A robot gripper's frame has two carbon-fibre tubes whose cut ends are open and sharp. Each end needs a cover that a fitter pushes on by hand.

- Tube: 60 mm outside, 3 mm wall, outer edge chamfered 0.5 mm.
- It must stay on while the robot moves, and come off again by hand.
- A scale tape on the tube stops 39 mm from the end and must stay uncovered.
- Body-shop air, some oil; no load but knocks.
- It should be easy to see for people near the robot.
- 400 a year.

The cap has to grip a plain tube without adhesive or screw, so I make it of soft LDPE and let it stretch. The bore is 59.5 mm for the first 3 mm from the floor, which strains the wall by 0.8 percent. From there it opens at 1.5 degrees toward the mouth. That draft frees the moulding core, and it also lets the cap start loosely on the tube and tighten only over the last 12 mm or so.

The outside tapers the same way, so the wall stays within 0.1 mm of 1.6 mm and cools evenly; the floor is 1.6 mm too. The skirt reaches 36.4 mm along the tube and stops short of the tape. The gate sits in the middle of the end face in a dimple 0.3 mm deep, so its stub doesn't stand proud. Yellow makes the tube ends visible.

The part in FreeCAD (millimetres):

```python
"""End cap 60."""

import math
import FreeCAD as App
import Part
from FreeCAD import Vector

MAIN_D, CROSS_D, STUB_D = 60, 40, 25
CAP = {MAIN_D: (38, 0.5), CROSS_D: (26, 0.4), STUB_D: (22, 0.3)}  # length, and how far the tube stretches it
CAP_WALL, CAP_GRIP, DRAFT, CAP_GATE = 1.6, 3, 1.5, 1.6


def outline(points):
    """A polygon; a third number rounds that corner."""
    corners = [Vector(p[0], 0, p[1]) for p in points]
    bends = []
    for i, p in enumerate(points):
        corner = corners[i]
        if len(p) == 3:
            a = (corners[i - 1] - corner).normalize()
            b = (corners[(i + 1) % len(corners)] - corner).normalize()
            half = a.getAngle(b) / 2
            setback = p[2] / math.tan(half)
            middle = corner + (a + b).normalize() * (p[2] / math.sin(half) - p[2])
            bends.append((corner + a * setback, middle, corner + b * setback))
        else:
            bends.append((corner,))
    edges = []
    for i, bend in enumerate(bends):
        edges.append(Part.LineSegment(bends[i - 1][-1], bend[0]).toShape())
        if len(bend) == 3:
            edges.append(Part.Arc(*bend).toShape())
    return Part.Face(Part.Wire(edges))


def turned(points):
    return outline(points).revolve(Vector(0, 0, 0), Vector(0, 0, 1), 360)


d = MAIN_D

(length, tight), wall = CAP[d], CAP_WALL
r, slope = (d - tight) / 2, math.tan(math.radians(DRAFT))
# the tube's end stands on z = 0
cap = turned([(0, 0), (r, 0, 0.5), (r, -CAP_GRIP), (r + slope * (length - wall - CAP_GRIP), wall - length),
              (r + wall + slope * (length - wall - CAP_GRIP), wall - length), (r + wall - slope * (wall + CAP_GRIP), wall, 2),
              (2, wall), (1.8, wall - 0.3), (CAP_GATE / 2 + 0.1, wall - 0.3), (CAP_GATE / 2, wall), (0, wall)])  # the gate stands in a dimple

result = cap
Part.show(result)
```
